Background: a soft foam guard is screwed from below to the metal feet of a motor mount. This piece lets each screw be tightened fully without crushing the foam.

Requirements:
- M4 button-head screw, head 7.6 mm across, up to 1 kN of tension.
- Measured down from the foot's face: foam from 0 to 6.4 mm, with a 6.7 mm hole through it. Below that is an open pocket 16 mm in diameter.
- The screw is 14 mm long, and the foot is threaded 9 mm deep.
- The foam must be held firmly, without rattle, and the piece should stay in its hole while the screw is out.
- Outdoor use in rain and spray.
- 3,200 a year.

The screw needs a solid metal path to the foot, and the foam needs a wide face to hold it. One flanged bush does both. It is turned, drilled and parted off in one chucking from 6061 bar, then anodised against the wet.

It is 7 mm long with a 1.2 mm flange, so 5.8 mm is left for 6.4 mm of foam: a squeeze of 0.6 mm, set by the bush and not by the fitter. The 15 mm flange presses on 138 mm2 of foam and clears the pocket by 0.5 mm all round.

The barrel is 7 mm in a 6.7 mm hole, so the foam grips it. A 0.3 mm chamfer leads it in. The bore is 4.5 mm for the M4. At the chamfered end 1 kN makes 1,000 / 16.3 = 61 MPa, well within the alloy. The screw still has 7 mm of thread in the foot.

The model, in CadQuery:

```python
"""Guard bush. z runs up from the flange's outer face, where the screw's head bears, to the foot's face at z = 7."""

import cadquery as cq

BUSH_D, BUSH_BORE, BUSH_L = 7, 4.5, 7
BUSH_FLANGE = 15
BUSH_FLANGE_T = 1.2

result = (
    cq.Workplane("XY")
    .circle(BUSH_FLANGE / 2)
    .extrude(BUSH_FLANGE_T)
    .union(cq.Workplane("XY").circle(BUSH_D / 2).extrude(BUSH_L))
    .faces(">Z")
    .edges()
    .chamfer(0.3)
    .cut(cq.Workplane("XY").circle(BUSH_BORE / 2).extrude(BUSH_L))
)
```
